Eight measuring wires of 1.5 mm² must leave a gas-filled tank without a leak. Design the body that carries them through the wall.

The wall is 3.42 mm thick with a 28 mm hole. On its inside, two M6 × 20 weld studs stand 62 mm apart, centred on the hole, each with a collar 13 × 0.8 at its foot. Seal with an O-ring 32 × 3.

The contact pins are supplied: 3 mm brass, 35 long, with a solder cup 5 deep at each end and two grooves 2 wide and 0.4 deep near the middle. Leave at least 8 mm of pin free on both sides for soldering.

The gas may reach 0.8 bar above the air outside; before filling, the tank is evacuated. The quantity is 1,500 a year.

Epoxy cast under vacuum round the pins insulates, holds and seals them in one step; it shrinks into their grooves.

The body lies on the inside of the wall, so that the gas presses it on its seal: at 0.8 bar, 77 N over the ring's 35 mm mean diameter. Only evacuation pulls it off, with about 96 N, which two M6 nuts hold easily.

The O-ring's groove is 2.3 deep, which squeezes the 3 mm cord by 23 %. A spigot 27.5 mm thick centres the body in the hole and carries resin 2.6 mm past the wall. The pins stand on an 18 mm circle, 3.9 apart, with 3.2 mm of resin outside them. About 9 mm of each pin is free outside and 10 inside.

The flange is 10 thick, which leaves thread for washers and nut. Recesses clear the studs' collars.

CAD program (CadQuery, mm):

```python
"""Feedthrough. Takes the transformers' wires out of the gas. It lies on the wall's inside, z = 0, so that the pressure helps its O-ring."""

import math
import cadquery as cq


def polar(r, angle):
    return (r * math.cos(math.radians(angle)), r * math.sin(math.radians(angle)))


GA10 = 3.42
STUD_HOLE = {5: 6, 6: 7.5, 8: 9.5}  # with room for a weld stud's scatter
STUD_RECESS = 14
WALL = GA10
FEEDTHROUGH_HOLE = 28
FEEDTHROUGH_T = 10
FEEDTHROUGH_STUDS = 62
FEEDTHROUGH_PINS, FEEDTHROUGH_ENDS = [polar(9, 45 * k) for k in range(8)], (-15, 20)  # places of its pins; their ends from the wall's inside
FEEDTHROUGH_SEAL, FEEDTHROUGH_GROOVE = (35, 3), 2.3  # O-ring 32 x 3: mean diameter and cord; depth of its groove
CT_PIN_D = 3
SOLDER_CUP, SOLDER_CUP_L = 2, 5  # takes a conductor of 1.5 mm2


def make_feedthrough_pin():
    """The resin shrinks into its two grooves and seals there; a solder cup at each end stands well clear of it."""
    low, high = FEEDTHROUGH_ENDS
    r, cup, edge = CT_PIN_D / 2, SOLDER_CUP / 2, 0.2
    grooves = [p for z in (-1, 3) for p in ((r, z), (r - 0.4, z), (r - 0.4, z + 2), (r, z + 2))]
    return (
        cq.Workplane("XZ")
        .polyline([
            (0, low + SOLDER_CUP_L), (cup, low + SOLDER_CUP_L), (cup, low),
            (r - edge, low), (r, low + edge),
            *grooves,
            (r, high - edge), (r - edge, high),
            (cup, high), (cup, high - SOLDER_CUP_L), (0, high - SOLDER_CUP_L),
        ])
        .close()
        .revolve(360, (0, 0), (0, 1))
    )


# Outline: a middle circle and one around each stud, joined by their tangents
r1, r2 = 23, 10
stud = FEEDTHROUGH_STUDS / 2
lean = math.degrees(math.acos((r1 - r2) / stud))
x1, y1 = polar(r1, lean)
x2, y2 = polar(r2, lean)
x2 += stud
studs = [(-stud, 0), (stud, 0)]

body = (
    cq.Workplane("XY")
    .moveTo(x1, -y1)
    .lineTo(x2, -y2)
    .threePointArc((stud + r2, 0), (x2, y2))
    .lineTo(x1, y1)
    .threePointArc((0, r1), (-x1, y1))
    .lineTo(-x2, y2)
    .threePointArc((-stud - r2, 0), (-x2, -y2))
    .lineTo(-x1, -y1)
    .threePointArc((0, -r1), (x1, -y1))
    .close()
    .extrude(FEEDTHROUGH_T)
)
body = body.union(cq.Workplane("XY").circle(FEEDTHROUGH_HOLE / 2 - 0.25).extrude(-(WALL + 2.6)))

groove = (
    cq.Workplane("XY")
    .circle((FEEDTHROUGH_SEAL[0] + 4) / 2)
    .circle((FEEDTHROUGH_SEAL[0] - 4) / 2)
    .extrude(FEEDTHROUGH_GROOVE)
)
stud_holes = cq.Workplane("XY").pushPoints(studs).circle(STUD_HOLE[6] / 2).extrude(FEEDTHROUGH_T)
recesses = cq.Workplane("XY").pushPoints(studs).circle(STUD_RECESS / 2).extrude(1)
body = body.cut(groove).cut(stud_holes).cut(recesses)

pin = make_feedthrough_pin()
for x, y in FEEDTHROUGH_PINS:
    body = body.cut(pin.translate((x, y, 0)))

result = body
```
